This gear turns an aerial camera mount about its upright shaft, five turns of the servo to one of the shaft. The peak torque is 9 N m.

Heights are from the top face of the shaft's upper ball bearing, 15 × 24 × 5. A fixed plate, 2 mm thick, has its underside level with that face and a 21 mm hole round the shaft. The shaft is 15 mm thick, with an M14 × 1 thread from 23.5 to 33.5 mm; a nut there draws gear and bearing together and carries 5 kg. The servo's pinion has 16 teeth, module 1, on 48 mm centres, with teeth from 18.5 to 26.5 mm.

An encoder ring, bore 25.05 and 3 thick, must be glued on with its underside at 5 mm. Two of the servo's M3 screws stand 34 mm from the shaft's axis, and a key must reach them from above with the gear in place. 25 a year.

The ratio and the 48 mm centres give 80 teeth of module 1, 82 mm across. At 9 N m the tooth force is 225 N. On a 5 mm face that means about 160 MPa at the root, notch included, easy for 7075-T6 and too much for plastic, so the gear is turned and hobbed from that alloy.

It also serves as the spacer between bearing and nut, so it is one piece 24.5 mm high. A foot 17.5 mm across and 3 high passes through the plate's hole and presses only on the bearing's inner ring. The hub above is 25 mm, a seat for the encoder ring. The teeth take the top 5 mm, within the pinion's reach.

Six 16 mm holes on a 56 mm circle lighten the disc. Turned over a servo screw, each lets a key through.

The bore is 15.03 mm. Two M4 set screws at right angles, 11 mm up and clear of the encoder, lock the gear to the shaft in addition to the nut.

The part in FreeCAD (millimetres):

```python
"""Pan gear."""

import math
import FreeCAD as App
import Part
from FreeCAD import Vector

BACKLASH = 0.08  # off each tooth, in modules
SPIDER_Z = (408, 445)  # heights in the whole machine; the second is the fixed plate's underside, z = 0 here
PAN_TEETH = 80
PAN_GEAR_TOP = 469.5
PAN_GEAR_T = 5
X, Y, Z = Vector(1, 0, 0), Vector(0, 1, 0), Vector(0, 0, 1)


def polar(radius, angle, z=0):
    return Vector(radius * math.cos(math.radians(angle)), radius * math.sin(math.radians(angle)), z)


def rod(at, way, d, length):
    return Part.makeCylinder(d / 2, length, at, way)


def circle_of(count, pcd, z=0, first=45):
    return [polar(pcd / 2, first + 360 / count * k, z) for k in range(count)]


def flank(teeth, module, shift=0, backlash=BACKLASH):
    """Radius and half angle of a 20 degree involute tooth, from root to tip."""
    pitch, angle = teeth * module / 2, math.radians(20)
    base, root, tip = pitch * math.cos(angle), pitch - (1.25 - shift) * module, pitch + (1 + shift) * module

    def involute(r):
        a = math.acos(min(base / r, 1))
        return math.tan(a) - a

    half = (math.pi / 2 + 2 * shift * math.tan(angle) - backlash) / teeth + involute(pitch)
    low = max(base, root + 0.25 * module)
    foot = (root, math.degrees(half - involute(low) + 0.15 * module / root))
    return [foot, *((r, math.degrees(half - involute(r))) for r in (low, (low + tip) / 2, tip))]


def gear_face(teeth, z=0, module=1, shift=0):
    """A spur gear with a tooth on +X."""
    side, step, edges = flank(teeth, module, shift), 360 / teeth, []
    for k in range(teeth):
        up = [polar(r, k * step - a, z) for r, a in side]
        down = [polar(r, k * step + a, z) for r, a in side[::-1]]
        following = polar(side[0][0], (k + 1) * step - side[0][1], z)
        edges += [
            Part.LineSegment(up[0], up[1]).toShape(),
            Part.Arc(up[1], up[2], up[3]).toShape(),
            Part.LineSegment(up[3], down[0]).toShape(),
            Part.Arc(down[0], down[1], down[2]).toShape(),
            Part.LineSegment(down[2], down[3]).toShape(),
            Part.LineSegment(down[3], following).toShape(),
        ]
    return Part.Face(Part.Wire(edges))


high = PAN_GEAR_TOP - SPIDER_Z[1]

spigot = rod(Vector(0, 0, 0), Z, 17.5, 3)
hub = rod(Z * 3, Z, 25, high - PAN_GEAR_T - 3)
rim = gear_face(PAN_TEETH, high - PAN_GEAR_T).extrude(Z * PAN_GEAR_T)
gear = spigot.multiFuse([hub, rim]).removeSplitter()

gear = gear.cut(rod(Vector(0, 0, 0), Z, 15.03, high))
for spot in circle_of(6, 56, high, 0):  # a key reaches the servo's screws through these
    gear = gear.cut(rod(spot, Z * -1, 16, PAN_GEAR_T))
for way in (X, Y * -1):
    gear = gear.cut(rod(way * 12.5 + Z * 11, way * -1, 4, 5.5))

result = gear
Part.show(result)
```
